In a gait trainer's leg linkage, a swinging lever pushes a rod through one pivot. Design the pin of that pivot, which is fixed in the lever.

- Lever: steel, 15 mm thick, with a 20 mm hole.
- From its far side come an M10 x 20 screw and a 30 mm washer, 2.5 mm thick.
- Bearing in the rod: self-aligning, 20 x 47 x 18 mm. Its near side is 22 mm from the lever's face, and a DIN 471 circlip must hold it.
- A cable lies coiled round the pin between lever and rod; stay within 50 mm diameter there.
- Load: about 2 kN across the bearing, reversing at each stride, 50 strides a minute.
- The pin must come out for service.

Yearly need: 120.

The load hangs out to one side, so the pin needs a firm seat in the lever more than a thick journal. At the journal's root, 2 kN x 9 mm = 18 N m gives only 23 MPa in 20 mm.

It is turned from C45. A 20 mm pilot, 14.5 mm long, stops 0.5 mm short of the lever's far face, so the end screw pulls the 40 mm shoulder hard against the lever. That shoulder takes the 62 N m at the joint and stays inside the cable's coil. The pin then steps down to 26 mm, which touches only the bearing's inner ring, and to the 20 mm journal with a 0.4 mm root radius.

A 19 x 1.3 mm groove takes the circlip, with 3 mm of metal beyond it. The M10 thread is 21 mm deep.

The part in build123d (millimetres):

```python
"""Rod pin. z = 0 is the pilot's end, and z runs toward the bearing; the lever's face lies at z = 14.5."""

from build123d import *

ARM_T = 15
ROD_X = 366
CRANK_HUB_X = 406
LONG_AT = 12
SHORT_AT = 18
SHORT_LIP = 3
B6206 = (30, 62, 16)
B2204 = (20, 47, 18)
SHAFT_CLIP = {30: (28.6, 1.6, 1.5, 3.5, 5), 24: (22.9, 1.3, 1.2, 3.2, 4.4), 20: (19, 1.3, 1.2, 2.6, 4)}  # DIN 471, by shaft: groove diameter and width, the ring's thickness, back and lug
PIN_NECK = 26
CLIP_EDGE = 3
ROOT_R = 0.8
PILOT_D = 20
PIN_SHOULDER = 40
ROD_SHORT_X = ROD_X + SHORT_AT
ROCKER_X = CRANK_HUB_X + LONG_AT - ARM_T
PITCHES = {3: 0.5, 4: 0.7, 5: 0.8, 6: 1, 8: 1.25, 10: 1.5, 12: 1.75, 16: 2}  # ISO 261 coarse
Z = Vector(0, 0, 1)


def at(origin, z=Z, x=None):
    return Location(Plane(origin=origin, x_dir=x, z_dir=z))


def section(*outline):
    """Half the section of a turned piece: corners (diameter, z) or (diameter, z, chamfer); a negative chamfer is a radius."""
    spots, points = [Vector(c[0] / 2, 0, c[1]) for c in outline], []
    for k, corner in enumerate(outline):
        ways = [(spots[j % len(spots)] - spots[k]).normalized() for j in (k - 1, k + 1)]
        points += [spots[k] + way * corner[2] for way in ways] if len(corner) > 2 and corner[2] > 0 else [spots[k]]
    face = Face(Wire.make_polygon(points))
    for spot, corner in zip(spots, outline):
        if len(corner) > 2 and corner[2] < 0:
            face = face.fillet_2d(-corner[2], [face.vertices().sort_by_distance(spot)[0]])
    return face


def tapped(d, deep, place):
    """The room of a blind tapped hole below a place: thread, tap drill and its point."""
    core, floor = round(d - PITCHES[d], 1), deep + 3 * PITCHES[d]
    return place * Solid.revolve(section((0, 0), (d, 0), (d, -deep), (core, -deep), (core, -floor), (0, -floor - 0.3 * core)), 360, Axis.Z)


def journal(d, start, span, end=None):
    """Corners of a bearing journal from the radius at its shoulder, with its circlip groove, up to the chamfered end."""
    groove, slot, *_ = SHAFT_CLIP[d]
    clip = start + span
    return (d, start, -ROOT_R if d == B6206[0] else -ROOT_R / 2), (d, clip), (groove, clip), (groove, clip + slot), (d, clip + slot), (d, end or clip + slot + CLIP_EDGE, 0.8), (0, end or clip + slot + CLIP_EDGE)


bearing_x = ROD_SHORT_X - SHORT_LIP
span = B2204[2]

face = ARM_T - 0.5
shoulder = face + ROCKER_X - bearing_x
with BuildPart() as part:
    revolve(section((0, 0), (PILOT_D - 0.04, 0, 0.8), (PILOT_D - 0.04, face), (PIN_SHOULDER, face, 0.5), (PIN_SHOULDER, shoulder - 9, 2), (PIN_NECK, shoulder - 9), (PIN_NECK, shoulder, 0.5),
                    *journal(20, shoulder, span)), Axis.Z)
    add(tapped(10, 21, at((0, 0, 0), -Z)), mode=Mode.SUBTRACT)

result = part.part
```
